This is the front wall of the box girder that spans a large router. The girder is 4,260 mm long and 520 mm high, and rests on columns at 3,200 mm centres. Positions are from the middle of the front.

- Behind it, floor and top plates 300 mm deep meet its lower and upper edges. They and the back wall are 15 mm thick, and diaphragms stand between.
- In front, two rail bars 110 mm high run along its upper and lower edges. The screw's housings sit between them.
- A carriage of 5.5 kN travels along the rails. The whole girder may sag 0.05 mm at mid-span.
- Two motor leads, 11 and 6 mm thick, enter the girder 2,030 and 2,085 mm to the left and 120 mm below the middle. They must not chafe.

One girder per machine, 40 machines a year.

Stiffness settles the thickness, not strength. With a front wall of 15 mm, the closed box has a second moment of area of 9.25 x 10⁸ mm⁴. It sags 5,500 x 3,200³ / (48 x 210,000 x 9.25 x 10⁸) = 0.02 mm, under half of what is allowed. Bending stress is about 1 MPa, so plain S235 is enough.

The wall is one laser-cut plate, 4,260 x 520 mm, welded in with the rest of the box. It has no machined faces, because the seats are made on the steel welded on in front.

The only openings are two 28 mm holes for the motor leads, each wide enough for a rubber grommet. They lie outboard of the left column's centre, where the carriage's weight at mid-span causes no bending, so the girder loses nothing by them.

The part in FreeCAD (millimetres):

```python
"""Bridge front."""

import FreeCAD as App
import Part
from FreeCAD import Vector

FORE = Vector(0, -1, 0)


def pm(size, middle=0):
    return middle - size, middle + size


def span(size, middle=0):
    return pm(size / 2, middle)


def at_y(y, points):
    return [Vector(x, y, z) for x, z in points]


THIN = 15
LEVEL = {"length": 175}  # 40 x 40 ball screw of table and carriage
GEARBOX_L = 100
ADAPTER_L = 20
SERVO_130 = {"plugs": (135, 190)}  # standard 130 flange
LEAD_WAY = 28
BRIDGE_L = 4260
BRIDGE_H = 520
BRIDGE_SHOULDER_X = -1600
MOTOR_LEAD_HOLES = [(BRIDGE_SHOULDER_X - LEVEL["length"] - GEARBOX_L - ADAPTER_L - z, -120) for z in SERVO_130["plugs"]]


def slab(xs, ys, zs):
    """A block between two values on each axis."""
    return Part.makeBox(xs[1] - xs[0], ys[1] - ys[0], zs[1] - zs[0], Vector(xs[0], ys[0], zs[0]))


def holes(points, face, d, depth):
    """Holes that start at the points, in a face that looks that way."""
    return [Part.makeCylinder(d / 2, depth, point, face * -1) for point in points]


plate = slab(span(BRIDGE_L), (0, THIN), span(BRIDGE_H))
plate = plate.cut(holes(at_y(0, MOTOR_LEAD_HOLES), FORE, LEAD_WAY, THIN))

result = plate
Part.show(result)
```
